Steering a vehicle's drive wheel takes a small gear on a gear motor's shaft, which turns a ring gear of 110 teeth, module 2.5 and 20° pressure angle, at a centre distance of 162.5 mm. The shaft points down, 14 mm thick with a 5 mm key, and has an M5 thread in its end. From its shoulder downwards, a plate with a 50 mm hole ends at 11 mm, the ring's teeth lie from 16 to 38 mm, the shaft ends at 31 mm, and a stop lug turns at 48 mm, but halts over 45 mm to the side of the gear. The gear carries up to 40 N·m in both directions at about 41 turns a minute, through some 550° each way. Wheel position depends on it, so play matters. Grease is renewed only at service; 120 a year.

The centre distance leaves no choice of teeth: 2 x 162.5/2.5 - 110 = 20. At 40 N·m the tooth force is 40/0.025 = 1,600 N, which bends a tooth 22 mm wide with about 90 MPa. 42CrMo4, quenched and tempered before hobbing, bears that with room for shocks and needs no hardening that would distort it.

The teeth are 24 mm wide, 1 mm more than the ring's at each side, so height errors cost no contact. They are thinned by 0.1 mm to run freely with little play.

A 30 mm hub passes through the plate's hole up to the shaft's shoulder. From below, a 20 mm recess 7 mm deep takes an end cap. Its floor lies 1 mm beyond the shaft's end, so the M5 screw clamps the gear against the shoulder, and the cap never bottoms on the shaft.

The part in FreeCAD (millimetres):

```python
"""Pinion, upright as fitted: z = 0 is the lower face of its teeth, 39 mm below the shaft's shoulder."""

import math
import FreeCAD as App
import Part
from FreeCAD import Vector

MODULE = 2.5
PINION_TEETH = 20
BACKLASH = 0.1
PINION_FACE = 24
PINION_L = 39
PINION_HUB = 30
PINION_SINK = 7
PINION_SINK_D = 20
STEER_SHAFT = 14
KEY_W, KEY_TO = 5, 9.3  # DIN 6885 keyway


def polar(radius, angle):
    return Vector(radius * math.cos(math.radians(angle)), radius * math.sin(math.radians(angle)), 0)


def involute_gear(teeth):
    """Spur gear of 20 degrees pressure angle, with a tooth on the x axis."""
    pitch = MODULE * teeth / 2
    base, root, tip = pitch * math.cos(math.radians(20)), pitch - 1.25 * MODULE, pitch + MODULE
    unwound = lambda r: math.tan(math.acos(min(base / r, 1))) - math.acos(min(base / r, 1))
    half = lambda r: math.degrees((math.pi * MODULE / 2 - BACKLASH) / (2 * pitch) + unwound(pitch) - unwound(r))
    foot = max(base, root)
    flank = (foot, (foot + tip) / 2, tip)
    step = 360 / teeth
    edges = []
    for k in range(teeth):
        mid = k * step
        if foot > root:
            edges.append(Part.makeLine(polar(root, mid - half(foot)), polar(foot, mid - half(foot))))
        edges.append(Part.Arc(*[polar(r, mid - half(r)) for r in flank]).toShape())
        edges.append(Part.Arc(polar(tip, mid - half(tip)), polar(tip, mid), polar(tip, mid + half(tip))).toShape())
        edges.append(Part.Arc(*[polar(r, mid + half(r)) for r in reversed(flank)]).toShape())
        if foot > root:
            edges.append(Part.makeLine(polar(foot, mid + half(foot)), polar(root, mid + half(foot))))
        edges.append(Part.makeLine(polar(root, mid + half(foot)), polar(root, mid + step - half(foot))))
    return Part.Face(Part.Wire(edges))


pinion = involute_gear(PINION_TEETH).extrude(Vector(0, 0, PINION_FACE))
pinion = pinion.fuse(Part.makeCylinder(PINION_HUB / 2, PINION_L)).removeSplitter()
pinion = pinion.cut(Part.makeCylinder(STEER_SHAFT / 2, PINION_L))
pinion = pinion.cut(Part.makeBox(KEY_TO, KEY_W, PINION_L, Vector(0, -KEY_W / 2, 0)))
pinion = pinion.cut(Part.makeCylinder(PINION_SINK_D / 2, PINION_SINK))

result = pinion.removeSplitter()
Part.show(result)
```
